- Covers the mains connections on the hot rear cover of a 2 kW spotlight and holds the cord's gland.
- Datum: a point on the cover's outer face; x to the right seen from behind, y up, z away from the cover.
- Fixed nuts in the cover: M4 at x = ±74, y = 0.
- To be covered: a lead bush at x = −52 with a nut 22 mm over its corners; a terminal block at x = −8, 20 × 26 mm and 17 mm high, wires entering at z = 6; an earth stud at (34, −6), 10.5 mm high.
- Gland: M20, at x = 44, pointing away from the cover. Thread 7 mm long, inner nut 28 mm over its corners.
- Leads are 3.5 mm thick and bend on a 12 mm radius.
- Room on the cover: y from −42 to +25 at x = 0.
- It must be earthed, and let heat out. Indoors, dry.
- 1,500 a year.

This is a lid over parts that already sit on the cover, so it needs no back. It is cut from 1 mm mild steel, folded to a hat and painted; the corners stay unwelded.

The length follows from the ends. The bush's nut reaches x = −63, and the inner wall stands at −64, so the box is 130 mm long outside. It is 42 mm wide, which takes the gland's nut and stays below the limit above it.

Height is set by the cord's wires. With the box 30 mm high, the gland's thread ends 23 mm above the cover. That leaves 17 mm down to the block's entries, enough for a 12 mm bend. The gland's hole is 20.3 mm.

Thirteen slots, 14 × 3 mm, in each long side let heat out. An ear at each end takes an M4 screw, whose toothed washer bites through the paint for the earth.

The part in FreeCAD (millimetres):

```python
"""Terminal box."""

import math

import FreeCAD as App
import Part
from FreeCAD import Vector

BOX_L = 130
BOX_W = 42
BOX_H = 30
BOX_T = 1
BOX_EAR = 17
BOX_SCREWS = [(side * (BOX_L + BOX_EAR + BOX_T) / 2, 0) for side in (-1, 1)]
GLAND_AT = (44, 0)

BOX_BACK_L, BOX_BACK_W = BOX_L - 4 * BOX_T, BOX_W - 4 * BOX_T  # between the bends
BOX_VENT_L, BOX_VENT_W, BOX_VENT_Z = 14, 3, 14


def profile(points, bends):
    """Face through the points; bends maps a point's index to the centre of the quarter arc that starts there."""
    edges = []
    for i, start in enumerate(points):
        end = points[(i + 1) % len(points)]
        if i in bends:
            center = bends[i]
            middle = center + (start + end - center * 2) * math.sqrt(0.5)
            edges.append(Part.Arc(start, middle, end).toShape())
        else:
            edges.append(Part.makeLine(start, end))
    return Part.Face(Part.Wire(edges))


# top, end walls and ears
y = -BOX_BACK_W / 2
upper = Vector(BOX_L / 2 - 2 * BOX_T, y, BOX_H - 2 * BOX_T)
lower = Vector(BOX_L / 2 + BOX_T, y, 2 * BOX_T)
hat = profile(
    [
        Vector(0, y, BOX_H),
        Vector(BOX_L / 2 - 2 * BOX_T, y, BOX_H),
        Vector(BOX_L / 2, y, BOX_H - 2 * BOX_T),
        Vector(BOX_L / 2, y, 2 * BOX_T),
        Vector(BOX_L / 2 + BOX_T, y, BOX_T),
        Vector(BOX_L / 2 + BOX_EAR, y, BOX_T),
        Vector(BOX_L / 2 + BOX_EAR, y, 0),
        Vector(BOX_L / 2 + BOX_T, y, 0),
        Vector(BOX_L / 2 - BOX_T, y, 2 * BOX_T),
        Vector(BOX_L / 2 - BOX_T, y, BOX_H - 2 * BOX_T),
        Vector(BOX_L / 2 - 2 * BOX_T, y, BOX_H - BOX_T),
        Vector(0, y, BOX_H - BOX_T),
    ],
    {1: upper, 3: lower, 7: lower, 9: upper},
).extrude(Vector(0, BOX_BACK_W, 0))
hat = hat.fuse(hat.mirror(Vector(0, 0, 0), Vector(1, 0, 0)))

# top and long side walls, which stop just above the ears' underside
x = -BOX_BACK_L / 2
upper = Vector(x, BOX_W / 2 - 2 * BOX_T, BOX_H - 2 * BOX_T)
sides = profile(
    [
        Vector(x, 0, BOX_H),
        Vector(x, BOX_W / 2 - 2 * BOX_T, BOX_H),
        Vector(x, BOX_W / 2, BOX_H - 2 * BOX_T),
        Vector(x, BOX_W / 2, 0.5),
        Vector(x, BOX_W / 2 - BOX_T, 0.5),
        Vector(x, BOX_W / 2 - BOX_T, BOX_H - 2 * BOX_T),
        Vector(x, BOX_W / 2 - 2 * BOX_T, BOX_H - BOX_T),
        Vector(x, 0, BOX_H - BOX_T),
    ],
    {1: upper, 5: upper},
).extrude(Vector(BOX_BACK_L, 0, 0))
sides = sides.fuse(sides.mirror(Vector(0, 0, 0), Vector(0, 1, 0)))

r = BOX_VENT_W / 2
top = BOX_VENT_Z + BOX_VENT_L / 2
bottom = BOX_VENT_Z - BOX_VENT_L / 2
vent = Part.Face(Part.Wire([
    Part.makeLine(Vector(r, -BOX_W, bottom + r), Vector(r, -BOX_W, top - r)),
    Part.Arc(Vector(r, -BOX_W, top - r), Vector(0, -BOX_W, top), Vector(-r, -BOX_W, top - r)).toShape(),
    Part.makeLine(Vector(-r, -BOX_W, top - r), Vector(-r, -BOX_W, bottom + r)),
    Part.Arc(Vector(-r, -BOX_W, bottom + r), Vector(0, -BOX_W, bottom), Vector(r, -BOX_W, bottom + r)).toShape(),
])).extrude(Vector(0, 2 * BOX_W, 0))
vents = [vent.translated(Vector(9 * i, 0, 0)) for i in range(-6, 7)]

box = hat.fuse(sides).cut(vents)
for d, places in ((4.5, BOX_SCREWS), (20.3, [GLAND_AT])):
    for px, py in places:
        box = box.cut(Part.makeCylinder(d / 2, 4 * BOX_H, Vector(px, py, -2 * BOX_H)))

result = box.removeSplitter()
Part.show(result)
```
